A small motor has to drive a gear at 42:1 in a classroom toy, and this piece goes on its shaft. The shaft is 2 mm thick with a knurled end, chamfered 0.3 mm at 45 degrees, 15.5 mm from the motor's face, and a 2 mm high boss surrounds its foot. The gear has 42 straight acetal teeth of module 0.5 and 20 degrees pressure angle, is 1.6 mm thick and 22 mm outside, and turns about an axis 13 mm in front of the motor's face and 13.15 mm from the shaft's. Pupils push the piece on by hand and must not be able to jam it on the boss. It runs dry at up to 4,600 rpm and sees 6 mN·m and 8.4 N of thrust at a stall; we need 5,000 a year.

With 42 teeth on the gear, a single thread gives the ratio. Its lead is π × 0.5 = 1.57 mm, and at 6 mm outside the pitch circles come to 13 mm, so 0.15 mm of play remains between the axes. Straight teeth don't follow the thread's slope, so I thin the thread by 0.2 mm and leave the gear's teeth full.

Nylon runs dry against acetal. The piece is moulded in a cavity split along the axis, with a pin for the bore.

It is 12 mm long and starts 2 mm in front of the boss, so it reaches 3 mm past the gear's axis. The bore grips at 1.9 mm over only 4 mm, right under the mesh, which keeps the push within a hand's reach. Behind that it is 2.1 mm and slides over the shaft. At the front it narrows to 1.5 mm and stops on the shaft's end, which sets the gap to the boss by itself.

The part in FreeCAD (millimetres):

```python
"""Worm. z = 0 is its end toward the motor, 4 mm in front of the motor's face; z runs away from the motor."""

import FreeCAD as App
import Part
from FreeCAD import Vector
from math import cos, pi, radians, sin, tan

MODULE = 0.5
PRESSURE_ANGLE = 20
THINNING = 0.2  # lets straight teeth take the worm's lead; all of it comes off the worm, so that the wheel's teeth stay full
WORM_D, WORM_L = 6, 12
WORM_GAP = 2  # to the motor's boss
WORM_PRESS = 0.1  # on the knurled end of the motor's shaft, which is drawn plain
WORM_GRIP, WORM_GUIDE = 4, 2.1  # the bore grips only under the mesh, so that a hand pushes it on; behind that it passes the knurl
WORM_EYE = 1.5  # the bore narrows to this at the front, and stops on the shaft's end when the gap is right
LEAD = pi * MODULE
LEAD_IN = 0.3  # on the end of the motor's shaft and in the bore
BOSS_H = 2
SHAFT_D, SHAFT_OUT = 2, 15.5


def profile(points, z=0):
    """Face in the XZ plane through points given as (x, z), raised by z."""
    corners = [Vector(x, 0, height + z) for x, height in points]
    return Part.Face(Part.makePolygon(corners + corners[:1]))


def worm_bore():
    """Lead-in, guide, press fit, and a cone that seats on the chamfer of the motor's shaft."""
    radius, guide, eye = (SHAFT_D - WORM_PRESS) / 2, WORM_GUIDE / 2, WORM_EYE / 2
    apex = SHAFT_OUT - BOSS_H - WORM_GAP + SHAFT_D / 2 - LEAD_IN
    grip = apex - radius - WORM_GRIP
    outline = profile([
        (0, 0), (radius + LEAD_IN, 0), (guide, LEAD_IN), (guide, grip - LEAD_IN), (radius, grip), (radius, apex - radius),
        (eye, apex - eye), (eye, WORM_L), (0, WORM_L),
    ])
    return outline.revolve(Vector(0, 0, 0), Vector(0, 0, 1), 360)


def helix(radius, z):
    """One turn that starts at (radius, 0, z)."""
    steps = 36
    points = [
        Vector(radius * cos(2 * pi * i / steps), radius * sin(2 * pi * i / steps), z + LEAD * i / steps)
        for i in range(steps + 1)
    ]
    curve = Part.BSplineCurve()
    curve.interpolate(points)
    return curve


flank, outside, bore = tan(radians(PRESSURE_ANGLE)), WORM_D / 2, worm_bore()
pitch_r = outside - MODULE
root, beyond = pitch_r - 1.25 * MODULE, outside + 0.1


def half_gap(radius):
    return (LEAD / 2 + THINNING) / 2 + (radius - pitch_r) * flank


# one continuous groove, which starts and ends clear of the worm
gap = [(root, -half_gap(root)), (beyond, -half_gap(beyond)), (beyond, half_gap(beyond)), (root, half_gap(root))]
first, last = -1, int(WORM_L / LEAD) + 2
faces = [profile(gap, first * LEAD), profile(gap, last * LEAD)]
for k in range(first, last):
    turn = [helix(radius, z + k * LEAD) for radius, z in gap]
    for i in range(4):
        faces.append(turn[i].makeRuledSurface(turn[(i + 1) % 4]).toShape())
groove = Part.Solid(Part.Shell(faces))
if groove.Volume < 0:
    groove.reverse()

worm = Part.makeCylinder(outside, WORM_L).rotated(Vector(0, 0, 0), Vector(0, 0, 1), 90)
worm = worm.cut(groove).cut(bore)

result = worm
Part.show(result)
```
